On the back of a robot's rotating turret, a hatch 38 × 60 mm lets a fitter reach a cable clamp and a motor connector. It needs a removable closure, 400 a year. The hatch is centred in a flat machined land about 46.5 × 81 mm that faces upward and to the rear, with four M4 threads on a 24 × 70 mm rectangle about the same centre. The closure is in plain view on a white painted casting, sees only workshop dust and the odd knock, and must not overhang the land.

A flat plate does the whole job, because the land is already machined flat. I cut it by laser from 2 mm mild steel, which takes a knock over a 38 mm span without a stiffening fold, and paint it white like the casting.

The outline is 46 × 80 mm with 4 mm corners, so it stays just inside the land's edge all round. It laps the hatch by at least 3.4 mm along the sides and by 10 mm at the ends, where the screws are. Four 4.5 mm holes match the 24 × 70 mm pattern and leave 2.75 mm of metal to the plate's ends. Low button heads suit a face that people brush against. The plate is symmetrical, so it cannot be fitted the wrong way round.

The model, in FreeCAD:

```python
"""Turret cover."""

import FreeCAD as App
import Part
from FreeCAD import Vector

UP = Vector(0, 0, 1)
CLEARANCE = {2.5: 2.9, 3: 3.4, 4: 4.5, 5: 5.5, 6: 6.6}
HATCH_SIZE = (46, 80)
HATCH_CORNER = 4
COVER_SHEET = 2
HATCH_SCREWS = [Vector(x, y, 0) for x in (-12, 12) for y in (-35, 35)]


def blank(sketch, thickness):
    """A flat piece, from its sketch."""
    return sketch.extrude(UP * thickness)


width, length = (size - 2 * HATCH_CORNER for size in HATCH_SIZE)
flat = Part.makePlane(width, length, Vector(-width / 2, -length / 2, 0)).makeOffset2D(HATCH_CORNER)
holes = [Part.Face(Part.Wire(Part.makeCircle(CLEARANCE[4] / 2, p))) for p in HATCH_SCREWS]
flat = flat.cut(holes).Faces[0]
cover = blank(flat, COVER_SHEET)

result = cover
Part.show(result)
```
